A right-angle contact for the rear row of a plug socket that stands in front of an upright circuit board. Datum: where the contact leaves the socket's floor; x toward the plug's front, z up; mm.

- Socket floor: 2 thick, below z 0, with a slot 1.0 x 0.6. The contact goes in from below and must stay put when the plug is pulled.
- Plug: needs a blade 1.0 x 0.6, standing 9 high, that finds its own way in.
- Board: 1.6 thick, front face at x -14.5, plated hole 1.4 at z -4; soldered from behind.
- Neighbouring contacts: 3 to either side.
- Current: 0.1 A.
- 5.5 million a year.

Upright blade and horizontal tail lie in one plane, so the whole contact can be blanked flat from 0.6 mm strip. Nothing is bent, and the right angle is as accurate as the die. Brass C260 is springy enough for a press fit, and tin makes it solderable.

The blade is 1 mm wide and tapers to half that over its last millimetre, to find the plug. Within the socket's floor, two barbs widen it to 1.3 mm and bite 0.15 mm into each end of the slot. Below the floor a 2 mm wide shoulder stops it at the right height.

The tail is 1 mm high and runs back to x -17.1, so 1 mm shows behind the board for the solder. Its 1 x 0.6 mm section measures 1.17 mm across the corners and enters the 1.4 mm hole freely.

CAD program (build123d, mm):

```python
"""Short pin."""

from build123d import *

BAR_FACE = -9
SOCKET_X = 7
SOCKET_Z = 85.5
SOCKET_FLOOR = 2
PIN_W = 1
PIN_PITCH = 3
PIN_UP = 9
PIN_T = 0.6
PIN_BARB = 0.15
PIN_TAIL = 1
PIN_ROWS = [(SOCKET_X - PIN_PITCH / 2, 81.5), (SOCKET_X + PIN_PITCH / 2, 79)]  # x of the contact, z of the tail
BOARD_T = 1.6
BOARD_X = BAR_FACE - BOARD_T


def about(middle, size):
    return middle - size / 2, middle + size / 2


def pin_outline(row):
    """Corners (x, z) of a right-angle contact, about the point where it leaves the socket's floor: point, barbs, shoulder, tail."""
    x, z = PIN_ROWS[row]
    half, end, (low, high) = PIN_W / 2, BOARD_X - PIN_TAIL - x, about(z - SOCKET_Z, PIN_W)
    flank = [(PIN_W, -SOCKET_FLOOR), (half, -SOCKET_FLOOR), (half, -SOCKET_FLOOR / 2), (half + PIN_BARB, -SOCKET_FLOOR / 2),
             (half, 0), (half, PIN_UP - PIN_W), (half / 2, PIN_UP)]
    return [*flank, *[(-u, v) for u, v in flank[::-1]], (-PIN_W, high), (end, high), (end, low), (PIN_W, low)]


row = 0

with BuildPart() as pin:
    with BuildSketch(Plane.XZ):
        Polygon(*pin_outline(row), align=None)
    extrude(amount=PIN_T / 2, both=True)

result = pin.part
```
